- The skin over a padded thigh support at one side of a high chair's seat.
- Datum: seat hinge axis; Y rear, Z up.
- Support with its foam: 33.7 mm thick at Z 30, narrowing evenly to 31.4 at Z 140, edges rounded by 8. Its front edge runs from Y −205 at Z −67 to −195 at Z 140, its rear edge from −74 to −78. The upper corners have 50 mm radius in front and 20 behind.
- Foam: an 8 mm sheet on the child's side, glued to this cover.
- Seat cushion's cover: sewn to this one along Z 30.
- It is pulled on from above and rubbed by the child's legs.
- Food, drink and daily wiping.
- 80,000 a year; both sides are alike.

Crumbs and drink collect in seams, so the cover has only two, along its rounded edges. They join two side panels of PU leather to one band that runs up the front, over the top and down the rear. The leather is 1.5 mm thick, wipes clean and yields enough to be pulled down over the support.

The panels are sewn inside out, and the cover is then turned. The model doesn't show the seams. The cover ends along Z 30. That open edge is where the cover goes on and where it is sewn to the seat cushion's cover.

The inside follows the support and its foam without slack, because loose skin would crease under the child's legs. The upper rear corner is rounded by 20 mm inside and 21.5 mm outside; a square one would stand about 8 mm off the support. The sides lean in with the support's, as parallel ones would leave 2.3 mm of slack at the top: the inside narrows from 33.7 mm at Z 30 to 31.4 mm at Z 140. The outside is 36.7 mm thick at Z 30 and narrows with the inside, to 34.4 mm at Z 140. Its edges are rounded by 9.5 mm.

The cover is about 111 mm high on a narrow base, too deep a shape to stretch from one sheet. Its skin measures about 34,000 mm², over seven times the 4,600 mm² of its opening, so 1.5 mm leather would thin to about 0.2 mm on average and tear first. How well the two seams wipe clean should be checked on the first pieces.

The model, in FreeCAD:

```python
"""Side cover."""

import math

import FreeCAD as App
import Part
from FreeCAD import Vector

DRAFT = 0.6
PAN = 14
SEAT_BOTTOM = -67
SIDE_IN, SIDE_OUT, SIDE_TOP, SIDE_FRONT, SIDE_REAR, SIDE_EDGE = 135.3, 163, 140, -205, -74, 8  # the bolsters beside the child's thighs
SKIN = 1.5
SEAT_PAD = 18
SHEET_FOAM = 8
SLOPE = math.tan(math.radians(DRAFT))
PAD_EDGE = PAN + SEAT_PAD - 2
SIDE_PAD = (SIDE_IN + (PAD_EDGE - SEAT_BOTTOM) * SLOPE - SHEET_FOAM, SIDE_OUT - (PAD_EDGE - SEAT_BOTTOM) * SLOPE)


def prism(points, direction):
    return Part.Face(Part.makePolygon(points + points[:1])).extrude(direction)


def side_outline(inset):
    """A seat side, seen from beside the chair."""
    return [Vector(-SIDE_OUT, y, z) for y, z in (
        (SIDE_FRONT + inset, SEAT_BOTTOM),
        (SIDE_REAR - inset, SEAT_BOTTOM),
        (SIDE_REAR - 4 - inset, SIDE_TOP - inset),
        (SIDE_FRONT + 10 + inset, SIDE_TOP - inset),
    )]


def top_edges(shape, top):
    """The edges across the top, front to rear."""
    edges = [e for e in shape.Edges
             if abs(e.CenterOfMass.x) < 1e-4 and abs(e.CenterOfMass.z - top) < 1e-4]
    return sorted(edges, key=lambda e: e.CenterOfMass.y)


def side_cushion(under):
    inset = under - SKIN
    half, z0, z1 = (SIDE_PAD[1] - SIDE_PAD[0]) / 2 - inset, 2 * SEAT_BOTTOM, 2 * SIDE_TOP
    low, high = (half + (PAD_EDGE - z) * SLOPE for z in (z0, z1))
    wedge = prism(  # the sides lean in with the support's
        [Vector(x, 2 * SIDE_FRONT, z) for x, z in ((-low, z0), (low, z0), (high, z1), (-high, z1))],
        Vector(0, -4 * SIDE_FRONT, 0),
    )
    pad = prism(side_outline(inset), Vector(2 * SIDE_OUT, 0, 0))
    pad = pad.makeFillet(50 - inset, top_edges(pad, SIDE_TOP - inset)[:1])
    pad = pad.makeFillet(20 - inset, top_edges(pad, SIDE_TOP - inset)[-1:])
    pad = pad.common(wedge)
    # both side rims, open at the bottom
    rims = [e for e in pad.Edges
            if abs(e.CenterOfMass.x) > 1 and e.CenterOfMass.z > SEAT_BOTTOM + 1e-3]
    return pad.makeFillet(SIDE_EDGE + SKIN - under, rims)


above = Part.makeBox(2 * SIDE_OUT, -2 * SIDE_FRONT, SIDE_TOP, Vector(-SIDE_OUT, 2 * SIDE_FRONT, PAD_EDGE))
result = side_cushion(0).common(above).cut(side_cushion(SKIN))
Part.show(result)
```
